Two of these go into each robot wrist, 300 a year. Each holds the two bearings of a short gear shaft in a casting. One of them also carries the outside bearing on which the wrist body swings, so design for that place.

Distances are along the shaft from the apex of its mitre gear. The casting has a 56 mm bore, a seat at 58 mm with four M5 threads on a 69 mm circle, and an 82 mm recess above it. The shaft is 18 mm across in the middle, with 6002 bearings (15 × 32 × 9) as far apart as possible. The mitre gear and its shim end at 34 mm; a spur gear's shim begins at 98 mm.

Outside run a lip seal 52 × 65 × 8 at 76 to 84 mm and a 6810 bearing (50 × 65 × 7) at 85 to 92 mm. That bearing takes about 1 kN across the axis. Grease inside.

Everything here is round and on one axis, so the sleeve is turned from bar and then drilled. C45 gives the seal lip a steel track and the bearings firm seats.

It fills the whole space from 34 to 98 mm. A 6002 pressed into each mouth puts the bearings' middles 55 mm apart, and the 28 mm bore between them leaves a step for each outer ring and 5 mm round the shaft.

The spigot is 55.97 mm for the 56 mm bore. An 80 mm flange, 8 mm thick, sits on the casting at 58 mm with four 5.5 mm holes. In front of it the sleeve is 52 mm for the seal, then 50 mm from a shoulder at 85 mm for the large bearing, which a circlip keeps on.

The seal can only come on from the large bearing's end, and a sharp corner on the 1 mm step up to 52 mm would cut its lip. So the shoulder's outer corner has a polished radius of 0.3 mm, which leaves 0.7 mm of face for the bearing. The seal goes on over a thin tapered fitting sleeve that covers the step.

The 1 kN acts 22 mm beyond the flange. In the 52 × 28 section that is 22 N m / 12,600 mm³, under 2 MPa.

The part in CadQuery (millimetres):

```python
"""Cross sleeve."""

import math
import cadquery as cq

CLEARANCE = {3: 3.4, 4: 4.5, 5: 5.5, 6: 6.6, 8: 9, 10: 11, 12: 13.5}
BEARINGS = {6802: (15, 24, 5), 6002: (15, 32, 9), 6006: (30, 55, 13), 6810: (50, 65, 7), 6910: (50, 72, 12)}
CIRCLIPS = {15: (14.3, 1, 2.2), 30: (28.6, 1.5, 3.5), 50: (47, 2, 5.1)}  # DIN 471: groove, thickness, width
PIVOT_SEAL = (52, 65, 8)
SLIP = 0.03
BEARING_GRIP = 0.02  # N7 seats of the outer rings that are pressed in
SLEEVE_SPAN, SLEEVE_D, SLEEVE_FLANGE, SLEEVE_SHOULDER = (34, 58, 66, 85, 98), 56, 80, PIVOT_SEAL[0]
SHOULDER_EDGE = 0.3  # polished radius on the shoulder's outer corner, since the seal's lip comes on over it

bottom, flange_bottom, flange_top, shoulder, top = SLEEVE_SPAN
body_r = (SLEEVE_D - SLIP) / 2
flange_r = SLEEVE_FLANGE / 2
shoulder_r = SLEEVE_SHOULDER / 2
journal_r = BEARINGS[6810][0] / 2
seat_r = (BEARINGS[6002][1] - BEARING_GRIP) / 2
seat_depth = BEARINGS[6002][2]
bore_r = 28 / 2

# the circlip bears on the 6810 bearing
groove_r = CIRCLIPS[50][0] / 2
groove_bottom = shoulder + BEARINGS[6810][2]
groove_top = groove_bottom + CIRCLIPS[50][1] + 0.1

housing = (
    cq.Workplane("XZ")
    .polyline([
        (body_r, bottom),
        (body_r, flange_bottom),
        (flange_r, flange_bottom),
        (flange_r, flange_top),
        (shoulder_r, flange_top),
        (shoulder_r, shoulder),
        (journal_r, shoulder),
        (journal_r, groove_bottom),
        (groove_r, groove_bottom),
        (groove_r, groove_top),
        (journal_r, groove_top),
        (journal_r, top),
        (seat_r, top),
        (seat_r, top - seat_depth),
        (bore_r, top - seat_depth),
        (bore_r, bottom + seat_depth),
        (seat_r, bottom + seat_depth),
        (seat_r, bottom),
    ])
    .close()
    .revolve(360, (0, 0), (0, 1))
)

# a chamfer on each outside corner; small steps and the edges of the circlip groove stay sharp
housing = housing.edges("%CIRCLE").edges(cq.selectors.RadiusNthSelector(-1)).chamfer(0.5)
housing = housing.edges("%CIRCLE").edges(cq.selectors.RadiusNthSelector(0)).chamfer(0.5)
housing = housing.faces("<Z or >Z").edges("%CIRCLE").chamfer(0.5)

housing = (
    housing.edges("%CIRCLE")
    .filter(lambda e: math.isclose(e.radius(), shoulder_r, abs_tol=1e-4)
            and math.isclose(e.Center().z, shoulder, abs_tol=1e-4))
    .fillet(SHOULDER_EDGE)
)

SLEEVE_HOLES = (
    cq.Workplane("XY", origin=(0, 0, flange_bottom))
    .polarArray(69 / 2, 45, 360, 4)
    .circle(CLEARANCE[5] / 2)
    .extrude(flange_top - flange_bottom)
)

result = housing.cut(SLEEVE_HOLES)
```
